Under a manipulator's ropes the gripper must turn without end. Your part hangs on the swivel bearing and carries the gripper and a 150 kg plate, 1.6 kN in all. 60 a year.

Heights are from the gripper's top flange, which is 85 mm across with four M6 screws from below on a 72 mm circle. The bearing is 35 × 55 × 15 mm, from 37 to 52 mm up; only its outer ring turns with you, and the inner ring reaches 46.5 mm diameter. A fixed plate lies above, at 58 mm. Below the bearing are a fixed nut and its tab washer, 57 mm across; the folded tab must be visible at 29 mm.

On the axis sits an air union. Six round fittings, 9 mm across, leave its rotor at 17 mm height: one every 60°. They must turn with the gripper.

The load comes up from the flange and has to rest on top of the bearing's outer ring. So the part is a sleeve with a lip at its top: 5.5 mm thick, with a 49 mm bore that covers the outer ring and clears the inner one. It ends at 57.5 mm, half a millimetre under the fixed plate.

Below the 54.98 mm bearing seat the bore opens to 58.5 mm, so it turns clear of the fixed tab washer. The outside is 64 mm. Six 10.5 mm windows let the fittings out, and their edges take the union's rotor round. Between them about 356 mm² of wall is left, which sees 4.5 MPa.

A seventh window, at 29 mm height, shows the tab. The foot is an 85 mm flange, 9 mm thick, tapped M6.

With stress this low, free-cutting steel will do. Seat and flange are turned in one chucking, so the gripper hangs true.

The model, in build123d:

```python
"""Swivel housing. Hangs by its lip on the bearing's outer ring; the six fittings in its wall take the union's rotor round, and a seventh hole shows the nut's tab."""

import math
from typing import NamedTuple
from build123d import *

UP = (0, 0, 1)
BASED = (Align.CENTER, Align.CENTER, Align.MIN)


class Thread(NamedTuple):
    d: float
    pitch: float
    core: float


M6 = Thread(6, 1, 5)
KM7 = Thread(35, 1.5, 33.5)


class Drilling(NamedTuple):
    """A drilled hole: depth is to the end of its full diameter, and a blind one ends in the drill's point."""
    at: tuple
    along: tuple
    d: float
    depth: float
    thread: Thread = None
    thread_depth: float = 0
    sink: float = 0
    blind: bool = False


class TabWasher(NamedTuple):
    """A locknut's washer to DIN 5406: d is over the tabs, and the key stands key_in into the bore."""
    bore: float
    ring: float
    d: float
    t: float
    tabs: int
    tab_w: float
    key_w: float
    key_in: float


def tapped(at, along, thread, depth):
    return Drilling(at, along, thread.core, depth, thread, depth)


def circle_of(diameter, count, start=0):
    turns = [math.radians(start + 360 * k / count) for k in range(count)]
    return [(diameter / 2 * math.cos(a), diameter / 2 * math.sin(a)) for a in turns]


def radial(angle, radius, z=0):
    return radius * math.cos(math.radians(angle)), radius * math.sin(math.radians(angle)), z


SWIVEL_D, SWIVEL_H, SWIVEL_FLANGE = 64, 57.5, 9
SWIVEL_BORE, SWIVEL_LIP, SWIVEL_WINDOW = 58.5, 49, 10.5
RACE_D = 55
RACE_W = 15
RACE_Z = 37
SHIM_T = 2.5
SMALL_NUT_T = 8
MB7 = TabWasher(KM7.d, 44, 57, 1.25, 13, 4.8, 6, 2.5)
CORE_PORT_Z = 17
FLANGE_D = 85
FLANGE_SCREWS = circle_of(72, 4)


class Turned(NamedTuple):
    """A turned piece from z = start upward. outside, inside: steps of (diameter, z where it ends, chamfer); grooves: (root diameter, from, to); fillets: z of an outer shoulder -> radius."""
    start: float
    outside: list
    inside: list = []
    grooves: list = []
    inner_grooves: list = []
    fillets: dict = {}


def stepped(start, steps, side):
    """The corners (r, z) of a stepped face, outside (1) or inside (-1), with its proud edges chamfered."""
    points = []
    for k, (d, end, chamfer) in enumerate(steps):
        proud = [side * (d - steps[j][0]) / 2 if 0 <= j < len(steps) else math.inf for j in (k - 1, k + 1)]
        low, high = (chamfer if p > chamfer else 0 for p in proud)
        points += [(d / 2 - side * low, start), (d / 2, start + low), (d / 2, end - high), (d / 2 - side * high, end)]
        start = end
    return list(dict.fromkeys(points))


def spin(points, mode=Mode.ADD):
    """Revolves the corners (r, z) about z."""
    with BuildSketch(Plane.XZ) as section:
        with BuildLine():
            Polyline(*points, close=True)
        make_face()
    revolve(section.sketch, Axis.Z, mode=mode)


def turn(shape):
    top = shape.outside[-1][1]
    inside = stepped(shape.start, shape.inside, -1) if shape.inside else [(0, shape.start), (0, top)]
    spin(stepped(shape.start, shape.outside, 1) + inside[::-1])
    reach = max(d for d, _, _ in shape.outside) / 2
    for root, low, high in shape.grooves:
        spin([(root / 2, low), (reach, low), (reach, high), (root / 2, high)], Mode.SUBTRACT)
    for root, low, high in shape.inner_grooves:
        rod(root, (0, 0, low), UP, high - low, Mode.SUBTRACT)


def rod(d, at, along, length, mode=Mode.ADD):
    with Locations(Plane(at, z_dir=along)):
        Cylinder(d / 2, length, align=BASED, mode=mode)


def drill(holes):
    for hole in holes:
        rod(hole.d, hole.at, hole.along, hole.depth, Mode.SUBTRACT)
        if hole.thread:
            rod(hole.thread.d, hole.at, hole.along, hole.thread_depth, Mode.SUBTRACT)
        if hole.sink:
            with Locations(Plane(hole.at, z_dir=hole.along)):
                Cone(hole.sink / 2, 0, hole.sink / 2, align=BASED, mode=Mode.SUBTRACT)
        if hole.blind:
            with Locations(Plane(Vector(hole.at) + Vector(hole.along) * hole.depth, z_dir=hole.along)):
                Cone(hole.d / 2, 0, hole.d / 2 / math.tan(math.radians(59)), align=BASED, mode=Mode.SUBTRACT)


RACE_TOP = RACE_Z + RACE_W
SMALL_NUT_Z = RACE_Z - SHIM_T - MB7.t - SMALL_NUT_T
SWIVEL = Turned(0, [(FLANGE_D, SWIVEL_FLANGE, 0.5), (SWIVEL_D, SWIVEL_H, 1.5)], [(SWIVEL_BORE, RACE_Z - 1, 0.5), (RACE_D - 0.02, RACE_TOP, 0.4), (SWIVEL_LIP, SWIVEL_H, 0.5)])
FEED_ANGLE, SIGNAL_ANGLES = 180, range(-120, 121, 60)
SWIVEL_HOLES = [*[tapped((x, y, 0), UP, M6, SWIVEL_FLANGE) for x, y in FLANGE_SCREWS],
                *[Drilling(radial(a, SWIVEL_D / 2, z), radial(a, -1), SWIVEL_WINDOW, (SWIVEL_D - SWIVEL_BORE) / 2 + 1)
                  for a, z in (*[(a, CORE_PORT_Z) for a in (FEED_ANGLE, *SIGNAL_ANGLES)], (90, SMALL_NUT_Z + SMALL_NUT_T / 2))]]
shape = SWIVEL
holes = SWIVEL_HOLES

with BuildPart() as piece:
    turn(shape)
    drill(holes)

result = piece.part
```
